Fixed flat against ceiling steel, this piece is what a pod storage rack hangs from. The steel takes M8 bolts from below at x ±300 and ±900 mm, measured from the middle. Two M10 rods screw up into the piece at x ±1100 and need 20 mm of thread. During installation the whole rack has to move 15 mm either way along x before the bolts are tightened. Each rod pulls down with up to 400 N at rest; in an earthquake it pulls with up to 1600 N, pushes 190 N sideways and bends the piece with 17 N·m. A safety factor of at least 5 at rest is required. Cleanroom air, 800 a year.

The rods hang 200 mm outside the last bolts, so the ends are cantilevers and the piece should be tall: 6061-T6 flat bar, 20 x 35 mm on edge, 2265 mm long.

The four bolt slots are 9.5 mm wide with 30 mm between end centres, which gives ±15 mm. They also make the weakest section, with 10.5 mm of width left. At the worst bolt position, 400 N x 215 mm on 2144 mm³ is 40 MPa, a factor of 6 against a yield of about 240. In an earthquake the pull gives 160 MPa there, and the sideways push about 20 more.

The rod threads are blind, tapped 23 mm deep from below, and the top stays whole to lie flat on the steel. An M10 thread leaves 5 mm of metal on each side.

The slots are milled, the rod holes drilled and tapped, and the rail anodised.

CAD program (CadQuery, mm):

```python
"""Ceiling rail."""

from math import radians, tan
import cadquery as cq

END_X = 1100                      # rod holes, from the middle of the rail
THREAD_PITCH = {4: 0.7, 5: 0.8, 6: 1, 10: 1.5}
DRILL_POINT = 118
RAIL_L = 2265
RAIL_W = 20
RAIL_H = 35
ROD_TAP = 23
SHIFT_X = 15
RAIL_SLOT = 9.5
CEILING_BOLTS = [(x, 0) for x in (-900, -300, 300, 900)]   # the site's M8 bolts, on the ceiling's 600 module


def slope(height, angle):
    return height * tan(radians(angle))


def drill_depth(size, tap_depth):
    return tap_depth + 2 * THREAD_PITCH[size]


def blind_hole(size, depth, core, deep):
    """The room of a tapped or reamed hole above z = 0, with the drilled hole of radius core and the drill's point."""
    return (
        cq.Workplane("XZ")
        .polyline([(0, 0), (0, deep + slope(core, 90 - DRILL_POINT / 2)), (core, deep), (core, depth),
                   (size / 2, depth), (size / 2, 0)])
        .close()
        .revolve(360, (0, 0, 0), (0, 1, 0))
    )


def blind_thread(size, depth):
    return blind_hole(size, depth, (size - THREAD_PITCH[size]) / 2, drill_depth(size, depth))


thread = blind_thread(10, ROD_TAP)
rail = cq.Workplane("XY").box(RAIL_L, RAIL_W, RAIL_H, centered=(True, True, False))
for x in (-END_X, END_X):
    rail = rail.cut(thread.translate((x, 0, 0)))

slots = (
    cq.Workplane("XY")
    .pushPoints(CEILING_BOLTS)
    .slot2D(2 * SHIFT_X + RAIL_SLOT, RAIL_SLOT)
    .extrude(RAIL_H)
)
rail = rail.cut(slots)

result = rail
```
